A mower's cutting disc, which turns at 3,500 rpm, needs a piece that joins it to the motor's 5 mm shaft. Heights count upward from the disc's top face: the shaft has a flat 2 mm from its axis, 5 long and centred at 3.8, and carries an E-clip just under 0 that can hold up what stands on it; the disc is fixed by three M4 screws on a 15 mm circle, which come through it from below and reach 7 mm beyond its face. The motor's screw heads hang down to 8.6 outside a radius of 15, and the motor's carrier closes the space at 11. Torque peaks at 0.2 N m, a lost blade would add 38 N sideways, wet clippings get near, and the yearly need is 20,000.

The piece must run true, hold threads and not rust. Aluminium 6061-T6 turned from bar does that, with the bore reamed in the same chucking as the outside.

It is 26 mm across, which stays inside the motor's screw heads, and 9 mm high, which covers the disc screws' 7 mm and leaves 2 mm under the carrier.

An M4 set screw at height 3.8 presses on the shaft's flat and carries the torque, about 0.2 / 0.0025 = 80 N at the shaft's surface. The E-clip carries the weight, so a loose set screw doesn't drop the disc.

The set screw enters midway between two of the disc's screws. That leaves 2.5 mm of metal between the threads. The three holes go right through, so they can be drilled and tapped from one side.

The part in CadQuery (millimetres):

```python
"""Hub."""

import cadquery as cq

HUB_PCD = 15
HUB_D, HUB_HIGH, HUB_CHAMFER, HUB_LEAD, SPINDLE_D = 26, 9, 0.5, 0.3, 5
SET_SCREW_Z = 3.8

hub = (
    cq.Workplane("XY")
    .circle(HUB_D / 2)
    .extrude(HUB_HIGH)
    .edges("%CIRCLE")
    .chamfer(HUB_CHAMFER)
    .faces(">Z")
    .workplane()
    .hole(SPINDLE_D)
    .edges("%CIRCLE")
    .edges(cq.selectors.RadiusNthSelector(0))
    .chamfer(HUB_LEAD)
    .faces(">Z")
    .workplane()
    .polarArray(HUB_PCD / 2, 30, 360, 3)
    .hole(4)
)
set_screw = cq.Workplane("XZ").center(0, SET_SCREW_Z).circle(2).extrude(-HUB_D)

result = hub.cut(set_screw)
```
